This closes the cell bay in a toy robot's back. Children from three years use the toy, so the bay may open only with a tool, and the fastener must stay with the door.

Datum: the rebate's floor, at mid-height of the bay; x across, z up.
- Rebate: x = ±24.85, z = -37.75 to 34.75, 1.2 mm deep; the door lies flush.
- Two windows under the frame's top edge, at x = ±13, each 12.8 mm wide, reach up to z = 37.7 and 3 mm inward.
- A screw boss at x = 0, z = -33.7, in a recess 7.8 mm wide, has its seat 2.9 mm inside the datum and is cored for a 2.6 × 8 thread-forming screw.
- Three AA cells stand at x = 0 and ±15, axes 7.7 mm inside; about 69 g in all.
- The door must hold them in an 850 mm drop. 100,000 a year.

In a drop the cells are thrown at the door, so stiffness comes first. The plate is only 1.2 mm thick. Two ribs, 1 mm wide and 4.2 mm deep, stand in the gaps between the cells at x = ±7.5 and make it about ten times stiffer over their length.

Two tabs, 12 mm wide, reach 2.6 mm past the door's edge and hook under the frame's top, so one screw at the bottom is enough. The screw sits in a cup whose underside ends 2.4 mm inside the datum. That leaves 0.5 mm above the boss for a retaining washer on the thread, and the screw stays in the door.

ABS matches the shell and moulds flat, parted at the inner face and gated on a tab, where the frame hides the scar. Three shallow grooves give a finger its grip.

CAD program (build123d, mm):

```python
"""Battery door."""

import math
from itertools import accumulate
from build123d import *

WALL = 1.2
DRAFT_MIN = 0.6
ROOT_R = WALL / 4
SHARP = 30


def oblong(x0, x1, z0, z1):
    return [(x0, z0), (x1, z0), (x1, z1), (x0, z1)]


SCREW_HEAD = (4.9, 2.1)
CLEAR_D = 3
WELL_D = 5.4
TUBE_D = 7.4
CELL_PITCH = 15
BAY_Z = 88
DOOR_X = 24.6
DOOR_Z = (50.5, 122.5)
DOOR_SCREW_Z = 54.3
DOOR_TAB_X = 13
DOOR_TAB_W = 12
DOOR_TAB_L = 2.6
DOOR_SINK = 2.4


def slope(degrees):
    return math.tan(math.radians(degrees))


def outline(runs, place, grow=0.0):
    """A closed wire through corners (u, v) and curves [(u, v), ...], moved outward by grow; place gives a point in space for u, v."""
    runs = [run if isinstance(run, list) else [run] for run in runs]
    flat = [Vector(*p) for run in runs for p in run]
    turn = math.copysign(1, sum(a.cross(b).Z for a, b in zip(flat, flat[1:] + flat[:1])))
    moved = []
    for before, p, after in zip(flat[-1:] + flat, flat, flat[1:] + flat[:1]):
        a, b = ((way.normalized()).cross(Vector(0, 0, turn)) for way in (p - before, after - p))
        q = p + (a + b) * (grow / max(1 + a.dot(b), 0.2))
        moved.append(Vector(place(q.X, q.Y)))
    edges, k = [], 0
    for run in runs:
        points, k = moved[k:k + len(run)], k + len(run)
        if len(points) > 1:
            edges.append(Edge.make_spline(points, parameters=[0, *accumulate(math.dist(a, b) for a, b in zip(run, run[1:]))]))
        edges.append(Edge.make_line(points[-1], moved[k % len(moved)]))
    return Wire(edges)


def prism(runs, y0, y1, draft=1.0, grow=0.0, true_at=None):
    """An outline in x and z drawn from y0 to y1, narrowing by draft on the way; it has its size (plus grow) at y0, or at true_at."""
    lead = abs(true_at - y0) if true_at is not None else 0
    ends = [(y0, grow + lead * slope(draft)), (y1, grow + (lead - abs(y1 - y0)) * slope(draft))]
    return Solid.make_loft([outline(runs, lambda x, z: (x, y, z), more) for y, more in ends], ruled=True)


def across(runs, x0, x1, side=1, grow=0.0):
    """An outline in depth and z drawn from x0 to x1."""
    return Solid.extrude(Face(outline(runs, lambda y, z: (x0, side * y, z), grow)), (x1 - x0, 0, 0))


def block(x0, x1, y0, y1, z0, z1):
    return Solid.make_box(abs(x1 - x0), abs(y1 - y0), abs(z1 - z0), Plane((min(x0, x1), min(y0, y1), min(z0, z1))))


def post(start, end, d, draft=1.0):
    """A round post, d across at start, that narrows by draft toward end (and widens, if draft is negative)."""
    way = Vector(end) - Vector(start)
    plane = Plane(origin=start, x_dir=(0, 0.6, 0.8) if way.X else (-1, 0, 0), z_dir=way)
    return Solid.make_cone(d / 2, d / 2 - way.length * slope(draft), way.length, plane) if draft else Solid.make_cylinder(d / 2, way.length, plane)


def turned(runs, origin=(0, 0, 0), axis=(0, 0, 1), start=(1, 0, 0), angle=360):
    """An outline of (place along the axis, radius) revolved about the axis, from the direction start."""
    origin, axis, start = Vector(origin), Vector(axis), Vector(start)
    return Solid.revolve(Face(outline(runs, lambda s, r: origin + axis * s + start * r)), angle, Axis(origin, axis))


def sharp_edges(solid, hollow, among=lambda middle: True):
    """The inside corners of a solid if hollow, else its outside edges; among picks them by their middles."""
    beside = {}
    for face in solid.faces():
        for edge in face.edges():
            beside.setdefault(edge, []).append(face)
    found = []
    for edge, faces in beside.items():
        if len(faces) == 2 and among(edge @ 0.5):
            a, b = (face.normal_at(edge @ 0.5) for face in faces)
            if a.get_angle(b) > SHARP and (a.cross(b).dot(edge % 0.5) < 0) == hollow:
                found.append(edge)
    return found


def screw_well(x, z, meet):
    """The way of a screw and its driver from behind, down to the tube's floor."""
    seat = meet + WALL
    well = turned([(meet - 0.1, 0), (meet - 0.1, CLEAR_D / 2), (seat, CLEAR_D / 2), (seat, WELL_D / 2), (45, WELL_D / 2 + (45 - seat) * slope(DRAFT_MIN)), (45, 0)], (x, 0, z), (0, 1, 0), (-1, 0, 0))
    return well.fillet((WELL_D - SCREW_HEAD[0]) / 2, well.edges().filter_by(GeomType.CIRCLE).sort_by(SortBy.RADIUS)[-2:-1])  # the floor's corner, outside the head


low, high = (z - BAY_Z for z in DOOR_Z)
screw = DOOR_SCREW_Z - BAY_Z
with BuildPart() as door:
    add(prism(oblong(-DOOR_X, DOOR_X, low, high), 0, WALL, 3))
    add(post((0, 0, screw), (0, -DOOR_SINK, screw), TUBE_D, 3))
    for x in (-DOOR_TAB_X, DOOR_TAB_X):
        add(across([(0, high - 3.5), (0, high + DOOR_TAB_L), (-1.3, high + DOOR_TAB_L), (-1.5, high - 0.5)], x - DOOR_TAB_W / 2, x + DOOR_TAB_W / 2))
    add([prism(oblong(x - 0.5, x + 0.5, -24, 24), 0, -4.2) for x in (-CELL_PITCH / 2, CELL_PITCH / 2)])  # ribs between the cells keep it shut in a fall
    fillet(sharp_edges(door.part, True, lambda p: p.Z < high - 4), ROOT_R)
    add(screw_well(0, screw, -DOOR_SINK), mode=Mode.SUBTRACT)
    add([block(-8, 8, WALL - 0.3, WALL + 1, low + z, low + z + 1.2) for z in (11, 14, 17)], mode=Mode.SUBTRACT)  # finger grip

result = door.part
```
